Please close the underside of our servo, where the circuit board lies. Datum: centre of the underside, z up, lead toward -y. The joint with the case above is at z 4.8, 20.2×40.5 mm with 0.7 corners. Its rim drops 0.6 below the joint, 0.85 inside the faces, 5 off the corners; the lead's end has none.

Four 2 mm screws enter from below at (±7.9, ±18.05); their heads, 3.8 across and 1.66 high, bear at z 1.3. The board is 17.2 wide, from y -14.5 to 18.5, its underside at z 2.6, with its motor-end corners notched 3 mm. It must not be pushed down in a drop. Motor tabs reach z 1.4 at (±5.5, 7.54). A 13×7 foam pad, 2 thick, is stuck under the board at y -10.5. The lead's rubber strain relief must be gripped in the end wall; its neck is 6.4×3.6, centred at z 3.2. Damp hull, so the board is varnished; 20,000 a year.

The cover has to clamp, back the board and grip the lead, all within 4.8 mm of height. One injection moulding in PA6-GF30 does it, with 1.3 mm walls stiff enough for the screws.

The floor is 1.1 mm thick, which leaves 0.3 mm under the motor tabs and squeezes the foam from 2 to 1.5 mm, so the pad holds the board up at the lead end. Two ribs near the middle and the steps round the screws at the motor end stop 0.1 mm below the board and catch it in a drop.

The corners are open below the screw seats. Over each head a solid post runs 3.5 mm up to the joint, with a step 1.2 mm thick round it, and the heads stand 0.36 mm proud as feet.

A rebate 0.7 deep takes the neighbour's rim with 0.05 mm of play at the side. The lead's notch is 6.2 x 3.2 mm, smaller than the rubber neck both ways, so closing the seam pinches it.

The part in FreeCAD (millimetres):

```python
"""Bottom cover."""

import math
import FreeCAD as App
import Part
from FreeCAD import Vector

LENGTH, WIDTH, CORNER_R = 40.5, 20.2, 0.7
LOW_SEAM = 4.8
BEVEL_H, BEVEL_IN = 2.5, 0.5
CHAMFER = 0.15
DRAFT = 0.5
WALL, FLOOR, ROOT_R, NOOK_R = 1.3, 1.1, 0.4, 0.7
LIP_IN, LIP_H, LIP_END, LIP_PLAY = 0.85, 0.6, 5, 0.05  # the neighbour's stepped rim, and the play at its side
PLAY = 0.1
SCREW_INSET = 2.2
SCREW_SEAT = 1.3
HEAD_ROOM = 2.1
SCREW_CLEAR = 2.2
POST_R = 2
STEP_R = 3.1
COLLAR_T = 1
NOTCH_W = 6.2
NOTCH_H = 3.2
PARTITION_Y = 0.3
LEDGE_X = 7.6
LEDGE_T = 1.1
BOARD_Z = 2.6
SCREW_X, SCREW_Y = WIDTH / 2 - SCREW_INSET, LENGTH / 2 - SCREW_INSET
CORNERS = [(sx * SCREW_X, sy * SCREW_Y) for sx in (1, -1) for sy in (-1, 1)]


def lean(z):
    """How far the draft has brought a side in at level z."""
    return (LOW_SEAM - z) * math.tan(math.radians(DRAFT))


def rounded(z, points):
    """A closed wire at level z around square corners, each given as (x, y, radius)."""
    arcs = []
    for i, (x, y, r) in enumerate(points):
        x0, y0, _ = points[i - 1]
        x1, y1, _ = points[(i + 1) % len(points)]
        tip = Vector(x, y, z)
        back = Vector(x0 - x, y0 - y, 0).normalize()
        ahead = Vector(x1 - x, y1 - y, 0).normalize()
        arcs.append((tip + back * r, tip + (back + ahead) * (r * (1 - math.sqrt(0.5))), tip + ahead * r))
    edges = []
    for i, (start, middle, end) in enumerate(arcs):
        edges.append(Part.LineSegment(arcs[i - 1][2], start).toShape())
        edges.append(Part.Arc(start, middle, end).toShape())
    return Part.Wire(edges)


def outline(z, inset):
    """The outside of the case at level z, brought in by inset."""
    x, y, r = WIDTH / 2 - inset, LENGTH / 2 - inset, CORNER_R - inset
    return rounded(z, [(x, -y, r), (x, y, r), (-x, y, r), (-x, -y, r)])


def corners(height, radius):
    """The four corners of the case up to a height, rounded with that radius about the screws."""
    prisms = []
    half = POST_R + radius
    for sx in (1, -1):
        for sy in (1, -1):
            x, y = sx * (SCREW_X + POST_R), sy * (SCREW_Y + POST_R)
            wire = rounded(0, [(x + half, y - half, radius), (x + half, y + half, radius),
                               (x - half, y + half, radius), (x - half, y - half, radius)])
            prisms.append(Part.Face(wire).extrude(Vector(0, 0, height)))
    return prisms


def room(z):
    """The inside of the case at level z, less the four screw posts."""
    inset = lean(z)
    x, y = WIDTH / 2 - WALL - inset, LENGTH / 2 - WALL - inset
    px, py = SCREW_X - POST_R - inset, SCREW_Y - POST_R - inset
    nook, post = NOOK_R - inset, POST_R + inset
    return rounded(z, [
        (x, py, nook), (px, py, post), (px, y, nook),
        (-px, y, nook), (-px, py, post), (-x, py, nook),
        (-x, -py, nook), (-px, -py, post), (-px, -y, nook),
        (px, -y, nook), (px, -py, post), (x, -py, nook),
    ])


def lips(z, play):
    """The outline of the rebate that takes the stepped rim, at level z."""
    x, y = WIDTH / 2 - LIP_IN + play, LENGTH / 2 - LIP_IN + play
    ex, ey = WIDTH / 2 - LIP_END + play, LENGTH / 2 - LIP_END + play
    points = [(x, ey), (ex, ey), (ex, y), (-ex, y), (-ex, ey), (-x, ey),
              (-x, -ey), (-ex, -ey), (-ex, -y), (ex, -y), (ex, -ey), (x, -ey)]
    return Part.makePolygon([Vector(px, py, z) for px, py in points + points[:1]])


# drafted shell, bevelled at the bottom and chamfered at the seam
cover = Part.makeLoft([
    outline(0, lean(0) + BEVEL_IN),
    outline(BEVEL_H, lean(BEVEL_H)),
    outline(LOW_SEAM - CHAMFER, lean(LOW_SEAM - CHAMFER)),
    outline(LOW_SEAM, CHAMFER),
], True, True)

inside = Part.makeLoft([room(FLOOR), room(LOW_SEAM)], True, True)
inside = inside.makeFillet(ROOT_R, [e for e in inside.Edges if e.CenterOfMass.z < FLOOR + 0.01])
cover = cover.cut(inside)

# rebate for the stepped rim, with a lead-in at its mouth
rebate = Part.Face(lips(LOW_SEAM, LIP_PLAY)).extrude(Vector(0, 0, -LIP_H - PLAY))
lead_in = Part.makeLoft([lips(LOW_SEAM - CHAMFER, LIP_PLAY), lips(LOW_SEAM, LIP_PLAY + CHAMFER)], True, True)
cover = cover.cut(rebate).cut(lead_in)

# steps over the screw heads and two ribs back the board
step_top = BOARD_Z - PLAY
step_foot = FLOOR - ROOT_R  # sunk into the floor
steps = corners(step_top, STEP_R)
for x in (LEDGE_X, -WIDTH / 2):
    steps.append(Part.makeBox(WIDTH / 2 - LEDGE_X, LEDGE_T, step_top, Vector(x, PARTITION_Y - LEDGE_T / 2, 0)))
bounds = Part.makeBox(WIDTH - 2 * FLOOR, LENGTH - 2 * FLOOR, step_top - step_foot,
                      Vector(FLOOR - WIDTH / 2, FLOOR - LENGTH / 2, step_foot))
cover = cover.fuse([step.common(bounds) for step in steps]).removeSplitter()

for head in corners(SCREW_SEAT, HEAD_ROOM):
    cover = cover.cut(head)
for x, y in CORNERS:
    cover = cover.cut(Part.makeCylinder(SCREW_CLEAR / 2, LOW_SEAM + 2, Vector(x, y, -1)))

notch_d = 2 * (WALL + COLLAR_T)
cover = cover.cut(Part.makeBox(NOTCH_W, notch_d, NOTCH_H,
                               Vector(-NOTCH_W / 2, -LENGTH / 2 - notch_d / 2, LOW_SEAM - NOTCH_H)))

result = cover.removeSplitter()
Part.show(result)
```
